Two formed shells meet on the robot's flank, 4 mm thick, with a 1 mm gap. At four places we need a piece that holds both to the frame and supports the cover panel over the seam.

The datum is on the seam, at the shells' outer face. Each shell has a 9 mm hole 28 from the seam; the hole is wide because formed shells vary. Behind the shells a 2 mm bracket has M5 nuts at the same two spots.

The cover panel's inner face lies 18.5 above the datum. An M4 screw comes through it from outside, right on the seam line, and is undone at every screen repair.

Loads are light: the shells' own weight and people leaning on them. The piece is out of sight. 240 a year.

One piece can do both jobs if it bridges the seam. I make it a flat bar with rounded ends, 78 x 22 and 6 thick, with a 5.5 mm hole 28 to each side of the seam for the M5 screws. The shells' holes are 9 mm, so an M5 cap head, 8.5 across, would slip through them. The 22 mm bar covers each hole with 6.5 to spare all round.

In the middle an 18 mm boss rises to 18.5 and meets the panel's inner face, so its screw cannot pull the panel in.

Boss and bar in one piece would mean milling away most of a block. Printed in PA12 powder it needs no tool, and many fit in one build. Thread cut in nylon would wear with repeated service, so the boss has a 5 mm hole, 10 deep, for a melted-in M4 brass insert.

The part in CadQuery (millimetres):

```python
"""Panel block. Clamps both upper shells to a flank bracket, and carries a side panel."""

import cadquery as cq

CLEAR = {3: 3.4, 4: 4.5, 5: 5.5, 6: 6.6, 8: 9}  # clearance holes, by thread
PANEL_H = 22
PANEL_WALL = 3.5
LAP_SCREW_Y, PANEL_BLOCK_T = 28, 6

top = PANEL_H - PANEL_WALL
block = (
    cq.Workplane("XY")
    .slot2D(2 * LAP_SCREW_Y + 22, 22)
    .pushPoints([(-LAP_SCREW_Y, 0), (LAP_SCREW_Y, 0)])
    .circle(CLEAR[5] / 2)
    .extrude(PANEL_BLOCK_T)
    .union(cq.Workplane("XY").circle(9).extrude(top))
    .faces(">Z")
    .workplane()
    .hole(2 * 2.5, 10)
)

result = block
```
